Please design a stiffener for the back of a steel patch panel. The panel is a 1.52 mm sheet with a 436 mm long body, held by rack screws 465 mm apart. Its two long edges are already folded back 14 mm, but the middle is flat and gives way when wires are punched down.

Take the panel's horizontal middle line, on its back, as datum. Terminal rows run 7.9 mm above and below it, and the tool pushes 150 N forward anywhere along them. Plastic covers leave a free gap 5.25 mm wide, centred on the line, and stand 17.9 mm high from the sheet. The part stays on for life and must not touch the covers. Indoors, 20,000 a year.

Depth is what the flat middle lacks, and the gap is narrow but tall, so the part is a strip on edge: 434 x 14 x 1.21 mm. Standing, it is (14 / 1.21)² = 134 times as stiff as the same strip lying flat. It keeps 2.0 mm from the covers on each side and ends 1 mm short of the body at both ends.

It cannot do the job alone. The full moment, 150 x 465 / 4 = 17,400 N·mm, on its own 1.21 x 14² / 6 = 39.5 mm³ would be 440 MPa, twice the yield of mild steel. It has to work as one section with the sheet and share the load with the folded edges. So it is DC01, laser welded to the sheet with 13 stitches, then powder coated with it.

The strip is blanked in one stroke. The free edge's corners are rounded to 1.5 mm.

The part in OpenSCAD (millimetres):

```openscad
// Stiffener.

$fn = 96;

FLANGE_R = 1.5;
STIFFENER_L = 434;  // on edge between the rows; carries the inner rows' punch-down
STIFFENER_H = 14;
STIFFENER_T = 1.21;

module stiffener() {
    linear_extrude(height = STIFFENER_T, center = true)
        hull() {
            translate([-STIFFENER_L / 2, 0])
                square([STIFFENER_L, STIFFENER_H - FLANGE_R]);
            for (side = [-1, 1])
                translate([side * (STIFFENER_L / 2 - FLANGE_R), STIFFENER_H - FLANGE_R])
                    circle(r = FLANGE_R);
        }
}

stiffener();
```
